- Carries the rating data of a current transformer for its whole life, legible inside a switchboard.
- Surface: the side of a polycarbonate case, 50 mm deep, with a welded seam up the middle.
- Heights from the mounting plane: flat from 4.5 to 65 mm, then a 3 mm radius into a face that leans in by 27° and ends at 81 mm.
- The seam and a slight draft make the surface not quite flat.
- -25 to +50 °C, plus the warmth of the busbar.
- 50,000 a year, applied after the electrical test.

Ratings, classes and terminal marks need a tall field, so the label uses nearly the whole side: 58 mm high and 30 mm wide. Centred on the seam, it stays 10 mm from the case's front and rear edges, where handling would lift it.

Polyester film keeps its size and print in the warmth beside a busbar. At 0.1 mm it is thin enough to lie over the seam, but not to stay down on the 3 mm radius. Its lower edge sits 6 mm above the mounting plane, so a label of 61 mm would reach 2 mm past the end of the flat at 65 mm, and so short a strip of adhesive won't hold the springy film bent for life. At 58 mm the top edge ends on the flat, at 64 mm, which leaves 1 mm for error in placing it. The corners are rounded to 2 mm, as square ones peel first.

It is cut from self-adhesive film with a steel-rule die and needs no recess in the case.

The model, in FreeCAD:

```python
"""Label, drawn flat and centred on the origin, its height along X. On the case its lower edge is 6 mm above the mounting plane."""

import FreeCAD as App
import Part
from FreeCAD import Vector

LABEL_W = 30
LABEL_H = 58  # its top edge stays on the flat, 1 mm below the radius
LABEL_T = 0.1
LABEL_R = 2

label = Part.makeBox(LABEL_H, LABEL_W, LABEL_T, Vector(-LABEL_H / 2, -LABEL_W / 2, 0))
corners = [e for e in label.Edges if abs(e.BoundBox.ZLength - LABEL_T) < 0.01]
label = label.makeFillet(LABEL_R, corners)

result = label
Part.show(result)
```
